The plant's plug connects to a machine through a surface-mounted housing with a base 60 mm wide, 174 mm long and 6 mm thick, held by two M6 screws 78 mm either side of its middle. It has to sit on top of a beam of 80 mm square steel tube with a 3 mm wall, 300 mm of which is free, and whose inside can't be reached. The frame's earth lead, with an M6 ring terminal 12 mm across, must be screwed down beside the housing with lasting bare-metal contact, although the frame is powder coated; 40 machines a year.

A 3 mm wall holds only three turns of an M6 thread, and no nut can be put behind it. So I add thread depth on the outside: a 10 mm plate of S235, welded on the beam. The 12 mm screws go 6 mm deep into it after the housing's base.

It is laser-cut, 50 mm wide, so it lies on the flat of the tube with room for a weld on each side. It runs from 92 mm on one side of the middle to 110 mm on the other. The longer end is for the earth screw, 100 mm out and 14 mm off the centre line. There the ring terminal clears the housing's base by 7 mm and can be checked without removing anything.

The three M6 holes are tapped through in a jig before welding. Threads and the earth terminal's seat are masked for coating, so the ring lies on bare steel.

The part in FreeCAD (millimetres):

```python
"""Connector pad. Its threads and the earth terminal's seat are masked in coating."""

import FreeCAD as App
import Part
from FreeCAD import Vector

SIDES = (1, -1)
PLUG_SCREW_Y = 78
PLUG_PAD_W, PLUG_PAD_Y, PLUG_PAD_T, EARTH_AT = 50, (-110, 92), 10, (-14, -100)

PLUG_PAD_JIG = [(Vector(x, y, PLUG_PAD_T), Vector(0, 0, -1), 6, PLUG_PAD_T) for x, y in [(0, s * PLUG_SCREW_Y) for s in SIDES] + [EARTH_AT]]

blank = Part.makeBox(PLUG_PAD_W, PLUG_PAD_Y[1] - PLUG_PAD_Y[0], PLUG_PAD_T, Vector(-PLUG_PAD_W / 2, PLUG_PAD_Y[0], 0))
corners = [e for e in blank.Edges if abs(e.CenterOfMass.z - PLUG_PAD_T / 2) < 1e-6]
piece = blank.makeFillet(3, corners)

for mouth, along, d, depth in PLUG_PAD_JIG:
    piece = piece.cut(Part.makeCylinder(d / 2, depth + 2, mouth - along, along))

result = piece
Part.show(result)
```
